A small energy chain lies on its side and feeds a switch on a robot's moving table. Its fixed end needs a hold on the left column. Measure outwards from the column's inner face and backwards from the front edge of the chain's end tab. The tab is 18 mm high and 12 mm long; its rear side is 17.3 mm out, with two holes for M3 at 6 mm back, 11 mm apart in height. A 4 mm cable leaves the chain 12.3 mm out, at mid-height, and must be held there against pull. It then enters the column through a 10 mm hole 68 mm back. The column's face begins 5.5 mm back and ends at 130.5 mm. It has two upright T-slots for M4 nuts, 43 and 93 mm back. Chain and cable weigh under 0.1 kg and are braked at up to 5 m/s², so they pull with less than 1 N. The table's side of the chain runs 91 to 106 mm out. We build 150 robots a year.

The load is next to nothing, so the interfaces draw the part. A head 21 mm long reaches out 17.3 mm to the chain's tab and has two M3 threads, 7 mm deep. Behind it a tail 6 mm thick runs along the column to 101 mm, across both slots. Two M4 screws, 50 mm apart, keep it from turning.

A 5.5 mm hole runs through the whole head on the cable's line, and a rubber sleeve in it grips the cable over 21 mm. Bent sheet would offer the sleeve only its own thickness. The hole comes out beside the tail, and the cable bends from there into a 10 mm hole that matches the column's.

The height is the chain's, 18 mm. The anchor is milled from 6061 bar on both sides, its holes are drilled in a jig, and it is anodised.

The part in FreeCAD (millimetres):

```python
"""Chain anchor. Holds the table chain's fixed end to the slots of the left column.

x counts outwards from the column's inner face, and z up from the chain's mid-height.
y counts backwards from the front of the robot's base: the front edge of the chain's end tab is at y = 367.
"""

import math
import FreeCAD as App
import Part
from FreeCAD import Vector

LEFT, RIGHT, FRONT, UP = Vector(-1, 0, 0), Vector(1, 0, 0), Vector(0, -1, 0), Vector(0, 0, 1)


def pm(half, about=0):
    return (about - half, about + half)


PITCH = {2.5: 0.45, 3: 0.5, 4: 0.7, 5: 0.8, 6: 1, 8: 1.25}
TAP_DRILL = {2.5: 2.05, 3: 2.5, 4: 3.3, 5: 4.2, 6: 5, 8: 6.8}
CLEARANCE = {2.5: 2.9, 3: 3.4, 4: 4.5, 5: 5.5, 6: 6.6, 8: 9}
Y_AT = 277
BRIDGE_W = 540
BRIDGE_Y = 435
COLUMN_T = 35
COLUMN_X = BRIDGE_W / 2 - COLUMN_T
SLOT_YS = pm(25)
TOUCH_HOLE = 10
STATION_Y = (15, 104)
STATION_POST = 21
SLEEVE_D = 5.5
Y_CHAIN = dict(thick=15, wide=18, pitch=15, fixed=16, bend=9, moving=11, wall=2.5, tab=12, holes=pm(5.5))
Y_CHAIN["radius"] = Y_CHAIN["pitch"] / 2 / math.sin(math.pi / 2 / Y_CHAIN["bend"])
Y_CHAIN_X = -179.5
Y_BEND_Y = Y_AT + STATION_Y[0] - Y_CHAIN["moving"] * Y_CHAIN["pitch"]
ANCHOR_Y, ANCHOR_HEAD, ANCHOR_TAIL = Y_BEND_Y + Y_CHAIN["fixed"] * Y_CHAIN["pitch"], STATION_POST, 6
Y_RUNS_X = pm(Y_CHAIN["radius"], Y_CHAIN_X)


def drill(points, way, d, depth):
    """Holes into a face that looks along way."""
    return [Part.makeCylinder(d / 2, depth, p, way * -1) for p in points]


def tap(points, way, m, depth):
    return drill(points, way, m, depth) + drill(points, way, TAP_DRILL[m], depth + 2 * PITCH[m])


run_x = Y_RUNS_X[0] + COLUMN_X
face = run_x + Y_CHAIN["thick"] / 2 - Y_CHAIN["wall"]
head, end = ANCHOR_Y + ANCHOR_HEAD, BRIDGE_Y + SLOT_YS[1] + 8
screws = [Vector(face, ANCHOR_Y + Y_CHAIN["tab"] / 2, z) for z in Y_CHAIN["holes"]]

# The outline, with the inner corner between head and tail rounded
radius = 3.1
bottom = -Y_CHAIN["wide"] / 2
arc_start = Vector(ANCHOR_TAIL + radius, head, bottom)
arc_end = Vector(ANCHOR_TAIL, head + radius, bottom)
inset = radius * (1 - math.sqrt(0.5))
arc_middle = Vector(ANCHOR_TAIL + inset, head + inset, bottom)
sides = Part.makePolygon([
    arc_end,
    Vector(ANCHOR_TAIL, end, bottom),
    Vector(0, end, bottom),
    Vector(0, ANCHOR_Y, bottom),
    Vector(face, ANCHOR_Y, bottom),
    Vector(face, head, bottom),
    arc_start,
])
corner = Part.Arc(arc_start, arc_middle, arc_end).toShape()
outline = Part.Wire(sides.Edges + [corner])
anchor = Part.Face(outline).extrude(UP * Y_CHAIN["wide"])

holes = tap(screws, RIGHT, 3, 7)
holes += drill([Vector(run_x, ANCHOR_Y, 0)], FRONT, SLEEVE_D, ANCHOR_HEAD)
holes += drill([Vector(0, BRIDGE_Y + y, 0) for y in SLOT_YS], LEFT, CLEARANCE[4], ANCHOR_TAIL)
holes += drill([Vector(0, BRIDGE_Y, 0)], LEFT, TOUCH_HOLE, ANCHOR_TAIL)
for hole in holes:
    anchor = anchor.cut(hole)

result = anchor.removeSplitter()
Part.show(result)
```
